We need a lid for a steel battery tray that slides into a rack; 2,400 a year, eight per cabinet. It keeps fingers and loose screws off live parts, and comes off for repair.

x is from the tray's middle, y back from the outer face of the front panel, z up from the tray's underside. The tray itself starts at y = 2.5. The tray's side walls have their inner faces at x = ±218.5, the rear wall at y = 448.5, and all are 1.5 mm thick and end at z = 150. The front panel ends at z = 134.2, so the lid must close the gap above it.

M3 screws enter from outside through three holes at z = 141: one in each side at y = 110, one in the rear at x = 0. Slots in the rear wall, up to z = 134, let cell gas out and must stay open. Live links and their bolts reach z = 130; keep 10 mm away. The bolts nearest to a wall are two M6 at x = 202, y = 407 and 428, with heads 10 mm across flats; their washers lie below z = 126. The shelf of the next module is at z = 153.5.

The screws come through the walls, so the lid needs flanges inside them. It is a shallow pan of 1.5 mm DC01, 437 x 448.5 mm, with its top at z = 151: 2.5 mm under the next shelf, with its underside 19.5 mm above the live bolts.

All four flanges are 16 mm deep and end at z = 135. At the rear that is 1 mm above the gas slots. At the front the flange closes the opening down to 0.8 mm above the panel. The right flange comes nearest to live parts: its inner face is at x = 217, 15 mm from the middle of the M6 bolts. The corners of their heads reach out 5.8 mm, which leaves 9.2 mm across and 5 mm up, or 10.5 mm in a straight line: 0.5 mm more than needed.

Loose nuts could not be held behind a closed lid. The turret therefore draws M3 collars inward from the flanges, which gives 1.5 + 1.2 = 2.7 mm of thread. Three screws are enough for a cover without load.

At the corners the flanges stop 0.2 mm apart, so the brake can fold them one after another without welding. The lid is powder coated, with the threads masked.

CAD program (OpenSCAD, mm):

```openscad
// Module lid.

$fn = 96;

THIN = 1.5;
CORNER_GAP = 0.2;  // between flanges that meet
MODULE_W = 440;
MODULE_D = 450;
MODULE_H = 151;
INNER_X = MODULE_W / 2 - THIN;
LID_DEEP = 16;
LID_SCREW_Y = 110;
LID_SCREW_Z = MODULE_H - 10;
SIDES = [-1, 1];
SCREW_D = 3;
COLLAR_H = 1.2;
long = MODULE_D - THIN;
eps = 0.01;

// A rectangle that stands on y = 0, with rounded corners.
module rounded(w, h, r) {
    translate([-w / 2, 0])
        offset(r = r) offset(delta = -r) square([w, h]);
}

// The section of a sheet t thick with both ends folded up. Its bends have an inside radius of t.
module folded(w, deep, t) {
    intersection() {
        translate([-w / 2, 0]) square([w, deep]);
        difference() {
            rounded(w, 2 * deep, 2 * t);
            translate([0, t]) rounded(w - 2 * t, 2 * deep, t);
        }
    }
}

// A sheet on z = 0 with four flanges folded up, relieved at the corners.
module pan(w, h, deep, t) {
    rotate([90, 0, 0])
        linear_extrude(h - 4 * t, center = true) folded(w, deep, t);
    rotate([90, 0, 90])
        linear_extrude(w - 4 * t, center = true) folded(h, deep, t);

    translate([0, 0, 2 * t]) linear_extrude(deep - 2 * t)
        for (s = SIDES) {
            translate([s * (w - t) / 2, 0])
                square([t, h - 2 * (t + CORNER_GAP)], center = true);
            translate([0, s * (h - t) / 2])
                square([w - 2 * (t + CORNER_GAP), t], center = true);
        }
}

// Places the children at each lid screw, with z pointing out of the module.
module lid_screws() {
    for (s = SIDES)
        translate([s * MODULE_W / 2, LID_SCREW_Y, LID_SCREW_Z])
            rotate([0, s * 90, 0]) children();
    translate([0, MODULE_D, LID_SCREW_Z])
        rotate([-90, 0, 0]) children();
}

// Extruded and tapped holes
difference() {
    union() {
        translate([0, long / 2, MODULE_H]) rotate([180, 0, 0])
            pan(2 * INNER_X, long, LID_DEEP, THIN);
        lid_screws()
            translate([0, 0, -2 * THIN - COLLAR_H])
                cylinder(d = SCREW_D + THIN, h = COLLAR_H + eps);
    }
    lid_screws()
        translate([0, 0, -2 * THIN - COLLAR_H - eps])
            cylinder(d = SCREW_D, h = COLLAR_H + THIN + 2 * eps);
}
```
